Braiding mandrels are carried by a robot arm and changed by hand. This part holds one at the arm's end.

- Datum: the seat on the arm, z = 0, 90 mm across, with a 31.5 mm H7 recess in the middle.
- Four M6 threads on a 50 mm circle, at 45° and every 90°, begin 15.5 mm behind the seat and are 8 mm deep. A 6.1 mm hole at 0° on that circle takes a 6 mm dowel, up to 9 mm deep.
- The mandrel's end is a steel tube of 32.5 mm bore, which should stop 40 to 60 mm from the seat. Its slots take a 6 mm cross pin 25 mm from its end. At 60 mm it has a 14 mm hole for locking, in line with one end of the pin once the tube is hooked on.
- Load: 56 N m at most, in any direction.
- The tube must be easy to start by hand, and must not come off if the lock is forgotten.
- Workshop air; 1,500 a year.

The mandrel slides over a plug and hooks on a pin, and a screw only secures it, so a forgotten lock doesn't drop it. Everything but the holes is round: I turn it from 6061-T6 bar, then tumble and powder coat it. Seat, spigot, dowel hole, counterbores and the whole plug are masked, as even 0.06 mm of powder would make the 31.46 mm spigot 31.58 mm, too big for its recess, and powder under the screw heads would creep and let them slacken.

A 4 mm spigot centres it in the recess. The head is 66 mm across and 48 mm long, and its end stops the tube. The bevel at the plug's root is only 0.2 mm, which fits in the 0.25 mm gap round the plug: a 1 mm bevel would catch the edge of the tube's bore 0.75 mm early, and the lock screw's head has only 0.5 mm of play in its hole. A tube that lies against one side of the plug still catches the small bevel, but at most 0.2 mm early. Counterbores leave 28 mm under the screw heads, so M6 x 50 screws reach 50 - 28 - 15.5 = 6.5 mm into the threads.

The plug is 32 mm across and 105 mm long. Its last 15 mm narrows to 22 mm, so the tube finds its way on. A cross hole at z = 73 grips the 6 mm pin. At z = 108 an M8 thread starts from a 14 mm spot face, and the screw's 13 mm head fills the tube's hole.

Even with the full 56 N m at the M8 hole, the plug sees about 30 MPa. At its root it sees 17 MPa, and even four times that in the sharp corner, 70 MPa, is less than the 97 MPa that 6061-T6 bears in fatigue.

CAD program (CadQuery, mm):

```python
"""Mandrel holder. The mandrel's steel tube slides over the plug and hooks on the cross pin. The lock screw's head then fills a hole in its wall."""

from math import hypot
import cadquery as cq

SLIP = 0.02
LEAD_IN = 0.5
EDGE_BREAK = 0.5  # on cut edges that a hand meets
ISO_CIRCLE_R = 25
ISO_RECESS_R = 15.75
ISO_DOWEL = (6, 6)
HOLDER_R = 33
HOLDER = 48
PLUG_R = 16
PLUG = 105
HOLDER_GRIP = 28
BAYONET, BAYONET_PIN = 25, (6, 40)  # cross pin for the mandrel's slots
BAYONET_HOLE = BAYONET_PIN[0] - 0.03
LOCK_Z, LOCK_SEAT, LOCK_FACE = 60, 14, 14  # M8 screw through the mandrel's wall, on a spot face
CLEARANCE = {3: 3.4, 4: 4.5, 5: 5.5, 6: 6.6, 8: 9, 10: 11}
COUNTERBORE = {3: 6, 6: 11}


def turned(points, origin=(0, 0, 0)):
    """Revolves a half section of (r, z) points about the vertical through origin."""
    return cq.Workplane("XZ", origin=origin).polyline(points).close().revolve(360, (0, 0, 0), (0, 1, 0))


def reamed(d, depth, origin):
    """A reamed hole up from origin, with its drilled end."""
    drill, drilled = round(d) - 0.2, depth + 1
    return turned([(0, 0), (d / 2, 0), (d / 2, depth), (drill / 2, depth), (drill / 2, drilled), (0, drilled + 0.3 * drill)], origin)


end = HOLDER + PLUG
spigot_r = ISO_RECESS_R - SLIP
tip_break = EDGE_BREAK / hypot(5, 15)  # share of the plug's tapered side

holder = turned([
    (0, -4), (spigot_r - LEAD_IN, -4), (spigot_r, -4 + LEAD_IN), (spigot_r, 0),
    (HOLDER_R - LEAD_IN, 0), (HOLDER_R, LEAD_IN), (HOLDER_R, HOLDER - 1.5), (HOLDER_R - 1.5, HOLDER),
    (PLUG_R + 0.2, HOLDER), (PLUG_R, HOLDER + 0.2),  # the root's bevel fits in the 0.25 mm gap under the tube
    (PLUG_R, end - 15), (PLUG_R - 5 + 5 * tip_break, end - 15 * tip_break), (PLUG_R - 5 - EDGE_BREAK, end), (0, end),
])

holder = (
    holder.copyWorkplane(cq.Workplane("XY", origin=(0, 0, HOLDER)))
    .polarArray(ISO_CIRCLE_R, 45, 360, 4)
    .cboreHole(CLEARANCE[6], COUNTERBORE[6], HOLDER - HOLDER_GRIP, HOLDER)
)
holder = holder.cut(reamed(*ISO_DOWEL, origin=(ISO_CIRCLE_R, 0, 0)))

lock_plane = cq.Workplane("YZ", origin=(LOCK_SEAT, 0, HOLDER + LOCK_Z))
holder = holder.cut(lock_plane.circle(4).extrude(-2 * PLUG_R))
holder = holder.cut(lock_plane.circle(LOCK_FACE / 2).extrude(PLUG_R))

bayonet_plane = cq.Workplane("YZ", origin=(0, 0, HOLDER + BAYONET))
holder = holder.cut(bayonet_plane.circle(BAYONET_HOLE / 2).extrude(PLUG_R, both=True))

result = holder
```
